- Purpose: spreads the light of an LED strip evenly round one end of a toy drone, and carries that strip.
- Datum: body centre, with this end toward +x. The seam between the two body shells is at z = 20.
- Gap to fill: z = 18 to 22, from x = 21.5 round the end. The skin follows |x/37.2|^4.8 + |y/14.6|^2.2 = 1, and the shells' wall is up to 1.1 thick.
- Strip: 2.7 high, its front face 3.0 inside the skin. It has 14 LEDs, 1 mm wide and 0.5 high, at 2.5 pitch, centred on the end.
- Supports in the lower shell stand 3.4 inside the skin, near 12.5 mm to each side of the strip's middle.
- The upper shell closes from above and no fasteners are wanted.
- A finger may push with 10 N.
- 400,000 a year.

Light-diffusing polycarbonate suits this band: it scatters the light and is tough enough for a finger. It is injection moulded and parted at half height, so a plain mould without slides does it. Straight upright faces would drag in the mould, so all of them have 0.5 degrees of draft, narrowing from half height toward top and bottom. This takes at most 0.03 mm off a face. The thicknesses and widths below hold at half height, where the strip touches the lugs.

The visible band is 1.1 mm thick and 3.8 mm high, which leaves 0.1 mm above and below in the gap. The LEDs' faces lie 2.5 mm behind the skin, equal to their pitch, so neighbouring spots overlap.

Three lugs run from the band back to the strip. They are 1.2 mm wide and stand at the middle and 12.5 mm to each side. Each falls in the 1.5 mm space between two LEDs and so blocks neither.

Behind the shells' wall the lugs grow to 6.4 mm high, 1.2 mm beyond the gap at top and bottom. Once the shells close, the band cannot fall out, and it needs no glue or screw. The two outer lugs hand a finger's push to the supports through the bare strip between two LEDs. The mould is gated on top of the middle lug, where the mark stays hidden.

The part in FreeCAD (millimetres):

```python
"""End diffuser."""

import math

import FreeCAD as App
import Part
from FreeCAD import Vector

GAP = 0.1  # tolerance of a moulding
PLAY = 2 * GAP  # what two mouldings need between them
DRAFT = 0.5  # upright faces narrow the part from half height, where the mould parts
SEAM = 20
HALF_LENGTH, HALF_WIDTH = 37.2, 14.6
PLAN_POWERS = (4.8, 2.2)
BAND_H, BAND_THICK = 4, 1.1
END_BAND_X = 21.5
LUG_W, LUG_H, LUG_IN, LUG_PITCHES = 1.2, 6.4, 1.3, 5  # lugs behind the shells' wall; each stands between two LEDs
STRIP_IN = 3
LED_PITCH = 2.5


def lean(height):
    """What the draft takes off a face over that height."""
    return height * math.tan(math.radians(DRAFT))


def oval_points(powers, start, end, count):
    """Points at even steps on the unit oval |x|^p + |y|^q = 1, between two angles."""
    fine = []
    for k in range(2001):
        t = math.radians(start + (end - start) * k / 2000)
        x, y = (math.copysign(round(abs(v), 12) ** (2 / p), v) for v, p in zip((math.cos(t), math.sin(t)), powers))
        fine.append(Vector(x, y, 0))
    run = [0]
    for a, b in zip(fine, fine[1:]):
        run.append(run[-1] + (b - a).Length)
    points, i = [fine[0]], 0
    for k in range(1, count):
        s = run[-1] * k / count
        while run[i + 1] <= s:
            i += 1
        points.append(fine[i] + (fine[i + 1] - fine[i]) * ((s - run[i]) / (run[i + 1] - run[i])))
    return points + [fine[-1]]


PLAN_POINTS = oval_points(PLAN_POWERS, -180, 180, 40)[:-1]  # from the far end, so that the band has no joint


def plan_wire(x0, x1, half_width, z):
    """The body's outline at one level."""
    points = [Vector((x0 + x1) / 2 + p.x * (x1 - x0) / 2, p.y * half_width, z) for p in PLAN_POINTS]
    curve = Part.BSplineCurve()
    curve.interpolate(Points=points, PeriodicFlag=True, Parameters=[float(k) for k in range(len(points) + 1)])
    return Part.Wire([curve.toShape()])


def plan_slab(inset, height, way=1):
    """The body's outline at the seam, inset, as a drafted slab about the seam. It narrows toward top and bottom; with way -1 it widens, to be cut away."""
    levels = [(inset + way * lean(abs(rise)), SEAM + rise) for rise in (-height / 2, 0, height / 2)]
    return Part.makeLoft([plan_wire(i - HALF_LENGTH, HALF_LENGTH - i, HALF_WIDTH - i, z) for i, z in levels], True, True)


def on_end_strip(run):
    """A place on the face of the tail's strip, that far along it from the middle; x runs along the strip and y points inward."""
    face = plan_wire(STRIP_IN - HALF_LENGTH, HALF_LENGTH - STRIP_IN, HALF_WIDTH - STRIP_IN, SEAM).Edges[0].Curve
    spot = face.parameterAtDistance(run, len(PLAN_POINTS) / 2)
    along = face.tangent(spot)[0]
    return App.Placement(face.value(spot), App.Rotation(Vector(0, 0, 1), math.degrees(math.atan2(along.y, along.x))))


def lug_block(place):
    """A drafted block about the seam that bounds one lug."""
    sections = []
    for rise in (-LUG_H, 0, LUG_H):
        x, y = LUG_W / 2 - lean(abs(rise)), STRIP_IN - lean(abs(rise))
        corners = [Vector(-x, -y, rise), Vector(x, -y, rise), Vector(x, y, rise), Vector(-x, y, rise)]
        sections.append(Part.makePolygon([place.multVec(p) for p in corners + corners[:1]]))
    return Part.makeLoft(sections, True, True)


def make_end_diffuser():
    """The band round the tail or the nose. Three lugs stand behind the shells' wall and carry the strip."""
    height, start = BAND_H - PLAY, END_BAND_X + GAP
    ring = plan_slab(LUG_IN, LUG_H).fuse(plan_slab(BAND_THICK / 2, height - 2 * GAP))
    ring = ring.cut(plan_slab(STRIP_IN, 2 * LUG_H, -1))
    lugs = [ring.common(lug_block(on_end_strip(k * LUG_PITCHES * LED_PITCH))) for k in (-1, 0, 1)]

    band = plan_slab(0, height).cut(plan_slab(BAND_THICK, BAND_H, -1))
    # the band's ends are drafted too
    y = -2 * HALF_WIDTH
    end = Part.makePolygon([
        Vector(start, y, SEAM),
        Vector(start + lean(BAND_H), y, SEAM + BAND_H),
        Vector(2 * HALF_LENGTH, y, SEAM + BAND_H),
        Vector(2 * HALF_LENGTH, y, SEAM - BAND_H),
        Vector(start + lean(BAND_H), y, SEAM - BAND_H),
        Vector(start, y, SEAM),
    ])
    band = band.common(Part.Face(end).extrude(Vector(0, 4 * HALF_WIDTH, 0)))
    return band.multiFuse(lugs)


result = make_end_diffuser()
Part.show(result)
```
